Gripper side of a robot feedthrough: it carries the tool and brings four air channels out to it. Datum: centre of the tool face, z towards the robot.
- Tool: ISO 9409-1-40-4-M6, threads at 45° and so on, pin at 90°; 600 N sideways, 100 mm beyond the face.
- Shaft end at z = 30: pilot 39.97 × 3.5. At radius 14 it has 4 mm air bores at 45° and so on, and M4 screws at 0° and so on that reach 8 mm in. A 4 mm dowel at radius 9, 15°. A bearing's inner ring, 43.6 across, sits on the shaft from z = 33.5; the flange must stay off it.
- Central M10 screw from below, head seat at z = 18, up to 33 kN.
- Air: 10 bar, M5 ports on the side.
- Slip ring drum: bore 58, seat at z = 24.5, three M2.5 screws at radius 25.7 from 30°, a 3 mm pin there at 180°; its 8.5 × 2.4 plug, on six leads, must reach the back.
- Connector cover at the back: seat 43 mm from the axis, centre z = 9.5, spigot 25.9 × 13.9 with a circuit board, 6 deep, and 10 deep at the board's plug; M2.5 screws at x = ±16.5, 5.5 above and below centre; a 3 mm pin at x = -17.2.
- Fixed ring above z = 19, with a dust lip on diameter 75.
- 400 a year.

Under the M10 head the pressure is 33 kN / 106 mm² = 311 MPa, which would dent 6061. Hence 7075-T6, turned on both sides, then milled and drilled.

The air is the hard part. It arrives at radius 14, and a radial drilling from the side would cut the M6 threads at radius 20. Each passage therefore slants out at 40° and meets its M5 port at z = 8, with about 2 mm of wall to the thread. The ports lie outside the tool threads at the same angles, 90° apart. Seats of 8 × 1.15 hold a 1.5 mm O-ring at each crossing from the shaft.

The top is stepped: a 40 mm socket takes the shaft's pilot, a 58 mm hub centres the drum, and a 75 mm collar, fine-turned and hard-anodised against wear, is the dust lip's track. The body is 95 across and ends at 18.5, leaving 0.5 to the fixed ring.

At the back, a flat and a pocket take the cover and its board. A 12 × 4 slot from above lets the drum's plug through. The front has a shallow pocket for a label.

The part in build123d (millimetres):

```python
"""Tool flange."""

from math import cos, radians, sin, tan
from typing import NamedTuple
from build123d import *

class Drilling(NamedTuple):
    """A drilled hole; with size it is reamed, with size and pitch tapped."""
    d: float
    depth: float        # to the end of the full diameter
    mouth: float = 0    # 90 degree countersink
    size: float = 0
    length: float = 0   # reamed or tapped depth
    pitch: float = 0


DRILL_POINT = 140
EDGE = 0.5              # usual chamfer
SMALL_EDGE = 0.3
SEAM_EDGE = 0.1
END_PLAY = 0.1          # keeps the rim off the bearing's inner ring, so that the flange seats on the shaft's end
ISO_RADIUS, ISO_PILOT_D = 20, 25
ISO_ANGLES, ISO_PIN_ANGLE = (45, 135, 225, 315), 90
ISO_PIN = Drilling(5.8, 8, 6.6, 6, 7)
ISO_THREAD = Drilling(5, 12.5, 6.6, 6, 10.5, 1)
ISO_RECESS = 6
BODY_D = 95
TOOL_H = 18.5
SHAFT_Z = 30
BEARING_BORE = 40
INNER_SHOULDER_D = 43.6
SHAFT_PILOT_L = 3.5
TIE_BORE_D = 11
BORE_RADIUS = 14        # air bores and rotor screws
AIR_D = 3.5
ROTOR_SCREW_ANGLES = (0, 90, 180, 270)
DOWEL_D = 4
DOWEL_FIT = 0.02       # dowels are this tight in one piece and this free in the other
DOWEL_FREE = Drilling(3.8, 7.5, 4.6, DOWEL_D + DOWEL_FIT, 6.5)
TOOL_DOWEL_AT = (9, 15)     # radius, angle
TRANSFER_SEAT_D = 8
TRANSFER_SEAT = 1.15
LOW_TRACK_D = 75
LIP_LEAD_IN = 1
PORT_FACE_D = 10.5
PLUG_H = 3
PIN_D = 3
PIN_TIGHT = Drilling(2.8, 6, 3.6, PIN_D - DOWEL_FIT, 5)
PORT_Z, PORT_RADIUS = 8, 45.5
PORT = Drilling(4.2, 17, 5.4, 5, 6, 0.8)
LABEL_L = 25
LABEL_W = 9
LABEL_Z = 10.5
LABEL_Y = -45.5
TIE_SEAT_D, TIE_SEAT = 17.5, 18
COLLAR_TOP, DRUM_HUB_D, DRUM_SEAT_Z = 21, 58, 24.5
RIM_TOP = SHAFT_Z + SHAFT_PILOT_L - END_PLAY
ROTOR_THREAD = Drilling(3.3, 10.7, 4.4, 4, 9.3, 0.7)
SLANT = 40
SLANT_TOP = SHAFT_Z - TRANSFER_SEAT
SLANT_L = (SLANT_TOP - PORT_Z) / cos(radians(SLANT))
COVER_T = 13.5
ROTOR_COVER_Z = 9.5
FLAT_Y = 43
WINDOW_W = 26
WINDOW_H = 14
WINDOW_R = 3
POCKET_W = 16
POCKET_H = 12.4
ROTOR_WINDOW_Y, LEAD_POCKET_Y = 36.5, 25
COVER_KEY_AT = (-17.2, 0)
COVER_SCREWS = [(x, y) for x in (-16.5, 16.5) for y in (-5.5, 5.5)]
COVER_THREAD = Drilling(2.05, 6.5, 2.9, 2.5, 5.6, 0.45)
DRUM_PLAY = 0.06
DRUM_SCREW_RADIUS = 25.7
DRUM_SCREW_ANGLES = (30, 150, 270)
DRUM_THREAD = Drilling(2.05, 7.5, 2.9, 2.5, 6.5, 0.45)
CARRIER_PIN_AT = (DRUM_SCREW_RADIUS, 180)
LEAD_SLOT_AT = (-2, 31.9)
LEAD_SLOT_W = 4
PLUG_SLOT_L, PLUG_SLOT_END = 12, 12.5       # in the tool flange: the drum's plug passes through it


def polar(radius, angle):
    return radius * cos(radians(angle)), radius * sin(radians(angle))


def circle_of(radius, angles):
    return [polar(radius, angle) for angle in angles]


def top(x, y, z):
    return Pos(x, y, z)


def bottom(x, y, z):
    return Pos(x, y, z) * Rot(180, 0, 0)


def front(x, y, z):
    return Pos(x, y, z) * Rot(90, 0, 0)


def back(x, y, z):
    return Pos(x, y, z) * Rot(-90, 0, 0)


def radial(radius, angle, z):
    return Rot(0, 0, angle) * Pos(radius, 0, z) * Rot(0, 90, 0)


def half_section(*outline):
    """Half section of a turned piece, from (diameter, z) corners."""
    with BuildSketch(Plane.XZ) as half:
        Polygon(*[(d / 2, z) for d, z in outline], align=None)
    return half.sketch


class Drill(BasePartObject):
    """Cuts a Drilling down from each location."""
    _applies_to = [BuildPart._tag]

    def __init__(self, hole):
        neck = hole.size or hole.d
        outline = [(0, 0), (hole.mouth, 0), (neck, (neck - hole.mouth) / 2)] if hole.mouth else [(0, 0), (neck, 0)]
        if hole.size:
            outline += [(hole.size, -hole.length), (hole.d, -hole.length)]
        outline += [(hole.d, -hole.depth), (0, -hole.depth - hole.d / 2 / tan(radians(DRILL_POINT / 2)))]
        half = Face(Wire.make_polygon([(d / 2, 0, z) for d, z in outline]))
        super().__init__(Solid.revolve(half, 360, Axis.Z), mode=Mode.SUBTRACT)


ON_FACE = (Align.CENTER, Align.CENTER, Align.MIN)
UNDER_FACE = (Align.CENTER, Align.CENTER, Align.MAX)
TOOL_HUB_D = DRUM_HUB_D - DRUM_PLAY
TOOL_TOP_SIDE = [
    (INNER_SHOULDER_D - 2 * SMALL_EDGE, RIM_TOP), (INNER_SHOULDER_D, RIM_TOP - SMALL_EDGE), (INNER_SHOULDER_D, DRUM_SEAT_Z),
    (TOOL_HUB_D - 2 * EDGE, DRUM_SEAT_Z), (TOOL_HUB_D, DRUM_SEAT_Z - EDGE), (TOOL_HUB_D, COLLAR_TOP),
    (LOW_TRACK_D - LIP_LEAD_IN, COLLAR_TOP), (LOW_TRACK_D, COLLAR_TOP - LIP_LEAD_IN), (LOW_TRACK_D, TOOL_H),
    (BODY_D - 2 * SEAM_EDGE, TOOL_H), (BODY_D, TOOL_H - SEAM_EDGE)]
TOOL_SOCKET = [
    (BEARING_BORE + 2 * SMALL_EDGE, RIM_TOP), (BEARING_BORE, RIM_TOP - SMALL_EDGE), (BEARING_BORE, SHAFT_Z), (TIE_BORE_D, SHAFT_Z)]
TOOL_RECESS = [
    (ISO_PILOT_D + 2 * EDGE, 0), (ISO_PILOT_D, EDGE), (ISO_PILOT_D, ISO_RECESS), (TIE_SEAT_D, ISO_RECESS),
    (TIE_SEAT_D, TIE_SEAT), (TIE_BORE_D, TIE_SEAT)]
SLANT_START = 2         # the slanted drill starts above the O-ring's seat
SLANTED = Drilling(AIR_D, SLANT_START + SLANT_L)


def slanted(angle):
    """Where the slanted passage of the port at this angle starts; z points back up out of it."""
    return Rot(0, 0, angle) * Pos(BORE_RADIUS, 0, SLANT_TOP) * Rot(0, -SLANT, 0) * Pos(0, 0, SLANT_START)


with BuildPart() as flange:
    revolve(half_section(
        *TOOL_SOCKET[::-1], *TOOL_TOP_SIDE, (BODY_D, EDGE), (BODY_D - 2 * EDGE, 0), *TOOL_RECESS), Axis.Z)
    # Tool face
    with Locations(*[bottom(*at, 0) for at in circle_of(ISO_RADIUS, ISO_ANGLES)]):
        Drill(ISO_THREAD)
    with Locations(bottom(*polar(ISO_RADIUS, ISO_PIN_ANGLE), 0)):
        Drill(ISO_PIN)
    # Each channel has one exit, its radial port; the plug comes out where a hose goes in
    with Locations(*[radial(PORT_RADIUS, angle, PORT_Z) for angle in ISO_ANGLES]):
        Cylinder(PORT_FACE_D / 2, PLUG_H, align=ON_FACE, mode=Mode.SUBTRACT)
        Drill(PORT)
    with Locations(*[top(*at, SHAFT_Z) for at in circle_of(BORE_RADIUS, ISO_ANGLES)]):
        Cylinder(TRANSFER_SEAT_D / 2, TRANSFER_SEAT, align=UNDER_FACE, mode=Mode.SUBTRACT)
    with Locations(*[slanted(angle) for angle in ISO_ANGLES]):
        Drill(SLANTED)
    # Joints to the shaft and to the drum
    with Locations(*[top(*at, SHAFT_Z) for at in circle_of(BORE_RADIUS, ROTOR_SCREW_ANGLES)]):
        Drill(ROTOR_THREAD)
    with Locations(top(*polar(*TOOL_DOWEL_AT), SHAFT_Z)):
        Drill(DOWEL_FREE)
    with Locations(*[top(*at, DRUM_SEAT_Z) for at in circle_of(DRUM_SCREW_RADIUS, DRUM_SCREW_ANGLES)]):
        Drill(DRUM_THREAD)
    with Locations(top(*polar(*CARRIER_PIN_AT), DRUM_SEAT_Z)):
        Drill(PIN_TIGHT)
    with BuildSketch(front(0, LABEL_Y, LABEL_Z)):
        SlotOverall(LABEL_L, LABEL_W)
    extrude(amount=LABEL_W, mode=Mode.SUBTRACT)
    # Seat of the cover, room for its board, and way of the drum's leads
    with Locations(back(0, FLAT_Y, ROTOR_COVER_Z)):
        Box(BODY_D, BODY_D, COVER_T, align=ON_FACE, mode=Mode.SUBTRACT)
        with Locations(*COVER_SCREWS):
            Drill(COVER_THREAD)
        with Locations(COVER_KEY_AT):
            Drill(PIN_TIGHT)
    with BuildSketch(back(0, FLAT_Y, ROTOR_COVER_Z)):
        RectangleRounded(WINDOW_W, WINDOW_H, WINDOW_R)
    extrude(amount=ROTOR_WINDOW_Y - FLAT_Y, mode=Mode.SUBTRACT)
    with BuildSketch(back(0, FLAT_Y, ROTOR_COVER_Z)):
        RectangleRounded(POCKET_W, POCKET_H, WINDOW_R)
    extrude(amount=LEAD_POCKET_Y - FLAT_Y, mode=Mode.SUBTRACT)
    with BuildSketch(top(*LEAD_SLOT_AT, COLLAR_TOP)):
        SlotOverall(PLUG_SLOT_L, LEAD_SLOT_W)
    extrude(amount=PLUG_SLOT_END - COLLAR_TOP, mode=Mode.SUBTRACT)

result = flange.part
```
